This is the standing half of a turntable under a rotating counter rack. Heights are from the counter, radii from the turning axis.

- Stands on twelve stick-on rubber pads, 10 mm across and 2.5 mm high, as near its rim as they will go.
- Carries 74 balls of 5.5 mm, centres at radius 66 and height 7.34. They bring down 74 N.
- A rivet with a 5 mm shank is set in its centre. The turning hub's underside is at height 6.7.
- Four screws with 6.6 mm heads, at radius 45 and 90° apart, are driven from below after the turntable is closed.
- Turning screw heads pass at radius 91.2, down to height 4.8.
- Must fit a 200 mm round plinth.
- The rest of the rack weighs 2.5 kg. Empty, the rack must not tip under 30 N straight down at radius 166.5.
- Fingers reach the rim. 20,000 a year.

Tipping sets this part, not strength: evenly loaded, each ball brings only 1 N. A 180 mm disc just clears the screw heads at radius 91.2 and puts the pads' tipping edge 86 mm out.

In 3.42 mm sheet it weighs 0.68 kg. The rack then weighs 3.18 kg and tips at 31.2 × 86 / 80.5 = 33 N. In 0.91 mm sheet it would tip at about 28 N, and fail. The top face lies at height 5.92, 0.8 mm under the hub.

It is galvanised steel, blanked, pressed and then pierced, and tumbled because hands reach its rim. The ball groove is a shallow V with 25° flanks and a 2.9 mm radius at the bottom, so a 2.75 mm ball radius sits in it closely. The groove is 1.33 mm deep, which leaves 1.2 mm between its underside and the counter.

The centre hole is 5.1 mm. Four 10 mm holes let the screws and driver through.

The part in OpenSCAD (millimetres):

```openscad
// Lower race. Its flat top is at z = 0, which is 5.92 above the counter.

$fn = 96;

BASE_Z = 11;  // room for the turntable under the lower board
LOWER_T = 3.42;  // sheets
UPPER_T = 0.91;
BASE_D = 180;  // lower race
RACE_BEND = 2.9;  // inside radius of the grooves
BALL_D = 5.5;
TRACK_R = 66;
GROOVE_SLOPE = 25;
PAD_H = 2.5;
MOUNT_R = 45;
ACCESS = 10;
RIVET_HOLE = 5.1;
RACE_Z = PAD_H + LOWER_T;  // top of the lower race
BALL_Z = BASE_Z - UPPER_T - BALL_D / 2;
GROOVE_DEPTH = RACE_Z - BALL_Z + BALL_D / 2;

eps = 0.01;

function arc(centre, r, start, stop, steps = 12) =
    [for (i = [0:steps])
        let (a = start + (stop - start) * i / steps)
        centre + r * [cos(a), sin(a)]];

function reversed(points) = [for (i = [len(points) - 1:-1:0]) points[i]];

// The (r, z) points of the three bends on one side of the sheet, from the radii of its bends.
function groove_points(shoulder, root) =
    let (
        bend = RACE_BEND + LOWER_T / 2,
        apex = GROOVE_DEPTH + bend * (1 / cos(GROOVE_SLOPE) - 1),
        half = apex / tan(GROOVE_SLOPE),
        flat = half + bend * tan(GROOVE_SLOPE / 2),  // from the track to the flat sheet
        shoulder_z = -LOWER_T - RACE_BEND,  // centres of the bends
        root_z = RACE_BEND - GROOVE_DEPTH
    )
    concat(
        arc([TRACK_R - flat, shoulder_z], shoulder, 90, 90 - GROOVE_SLOPE),
        arc([TRACK_R, root_z], root, 270 - GROOVE_SLOPE, 270 + GROOVE_SLOPE),
        arc([TRACK_R + flat, shoulder_z], shoulder, 90 + GROOVE_SLOPE, 90)
    );

module lower_race_form(radius = BASE_D / 2) {
    top = groove_points(RACE_BEND + LOWER_T, RACE_BEND);
    bottom = reversed(groove_points(RACE_BEND, RACE_BEND + LOWER_T));
    rotate_extrude($fn = 360)
        polygon(concat(
            [[0, 0]],
            top,
            [[radius, 0], [radius, -LOWER_T]],
            bottom,
            [[0, -LOWER_T]]
        ));
}

module hole(d) {
    translate([0, 0, -LOWER_T - eps])
        cylinder(d = d, h = LOWER_T + 2 * eps);
}

module race() {
    difference() {
        lower_race_form();
        hole(RIVET_HOLE);
        for (a = [45:90:315])
            rotate(a)
                translate([MOUNT_R, 0, 0])
                    hole(ACCESS);
    }
}

race();
```
